One of two bars in a cabinet lock; it pushes the upper locking rod 16 mm up and pulls it back, against 200 N.

From the spindle's axis, with the bar thrown up:
- The gearbox reaches 27 mm up and down. Its channel is centred 10.5 mm to the side, 3.2 mm wide at its narrowest and 14.6 mm deep, square to the door.
- The pinion has eight teeth on a 10.2 mm pitch radius, 4.5 mm wide there and 4.2 mm high. Tips are at 13 mm, roots at 8.6. One tooth stands 14° below the line square to the bar.
- The rod is flat, 3 mm thick, edge-on to the door, and centred on the spindle's axis. Two M5 screws, 25 mm apart, hold it; it is cut to suit.

Damp air. 100,000 a year.

The channel fixes the section: 14 x 3 mm, standing on edge. Mild steel strip is stamped, bent and zinc plated, which suits both the volume and the damp.

Punched windows replace cut rack teeth. Five of them, 4.8 x 5 mm at 8 mm pitch, cover the whole stroke. The last is centred 2.5 mm below the axis, where the thrown pinion has its tooth. Below it the tail is plain, so the pinion can't run on, and a bar pulled right out is in time with it.

From 68 mm up, a 35° crank brings the bar in by 7.5 mm. Its inner face then lies 1.5 mm off the axis, and the rod bolted there runs on the centre line. Drawn in, the crank still clears the gearbox by over 20 mm. At 200 N the offset of 10.5 mm bends the bar most at the window just outside the gearbox, with 200 x 10.5 / 13.5 = 156 MPa, two thirds of the 235 MPa at which S235 yields.

The M5 holes lie 8 and 33 mm from the tip.

CAD program (FreeCAD, mm):

```python
"""Upper bar."""

from math import radians, tan

import FreeCAD as App
import Part
from FreeCAD import Vector

WIDTH = 34
BAR_W, BAR_T, BAR_Y, BAR_TAIL, BAR_CORNER, BEND_R = 14, 3, 10.5, 23.5, 2, 3
ROD_END, ROD_PITCH, ROD_SINK = 8, 25, 6.6  # two M5 holes for the rod
UPPER_TIP, UPPER_CRANKS = 128.5, [(68, BAR_T, 35)]  # a 3 mm rod on the inner face runs on the centre line
WINDOW_L, WINDOW_W, WINDOW_R, WINDOW_X = 4.8, 5, 0.5, 29.5
PITCH = 8
WINDOWS = [WINDOW_X - k * PITCH for k in range(5)]  # the plain tail stops the pinion just past the throw, which times the drive


def bar_path(tip, cranks):
    """Corners of a bar's centre line, from its tail in the gearbox to its tip."""
    way = 1 if tip > 0 else -1
    path = [(-way * BAR_TAIL, way * BAR_Y)]
    for x, y, angle in cranks:
        path += [(x, path[-1][1]), (x + way * abs(y - path[-1][1]) / tan(radians(angle)), y)]
    return path + [(tip, path[-1][1])]


def rod_holes(tip):
    return [(tip - (ROD_END + k * ROD_PITCH), 0) for k in (0, 1)]


def bend_edges(shape, *points):
    """The upright edges through the given corners."""
    return [
        min(shape.Edges, key=lambda e: e.CenterOfMass.distanceToPoint(Vector(x, y, 0)))
        for x, y in points
    ]


def edges_along_y(shape):
    """The straight edges parallel to Y."""
    found = []
    for edge in shape.Edges:
        if len(edge.Vertexes) == 2:
            run = edge.Vertexes[1].Point - edge.Vertexes[0].Point
            if abs(run.x) < 1e-6 and abs(run.z) < 1e-6:
                found.append(edge)
    return found


tip = UPPER_TIP
cranks = UPPER_CRANKS

# Both sides of the strip, half a thickness off the centre line
path = bar_path(tip, cranks)
half = BAR_T / 2
lean = half * tan(radians(cranks[0][2] / 2))
shifts = [0, lean, lean, 0]
upper = [(x + s, y + half) for (x, y), s in zip(path, shifts)]
lower = [(x - s, y - half) for (x, y), s in zip(path, shifts)]

corners = [Vector(x, y, -BAR_W / 2) for x, y in upper + lower[::-1]]
strip = Part.Face(Part.makePolygon(corners + corners[:1])).extrude(Vector(0, 0, BAR_W))
strip = strip.makeFillet(BEND_R + BAR_T, bend_edges(strip, upper[1], lower[2]))
strip = strip.makeFillet(BEND_R, bend_edges(strip, lower[1], upper[2]))
strip = strip.makeFillet(BAR_CORNER, edges_along_y(strip))

window = Part.makeBox(WINDOW_L, WIDTH, WINDOW_W, Vector(-WINDOW_L / 2, 0, -WINDOW_W / 2))
window = window.makeFillet(WINDOW_R, edges_along_y(window))
for x in WINDOWS:
    strip = strip.cut(window.translated(Vector(x, 0, 0)))

for x, z in rod_holes(tip):
    mouth = Vector(x, BAR_T / 2, z)
    hole = Part.makeCylinder(5 / 2, WIDTH, mouth, Vector(0, 1, 0))
    sink = Part.makeCone(ROD_SINK / 2, 0, ROD_SINK / 2, mouth, Vector(0, 1, 0))  # 90 degrees
    strip = strip.cut(hole.fuse(sink))

result = strip
Part.show(result)
```
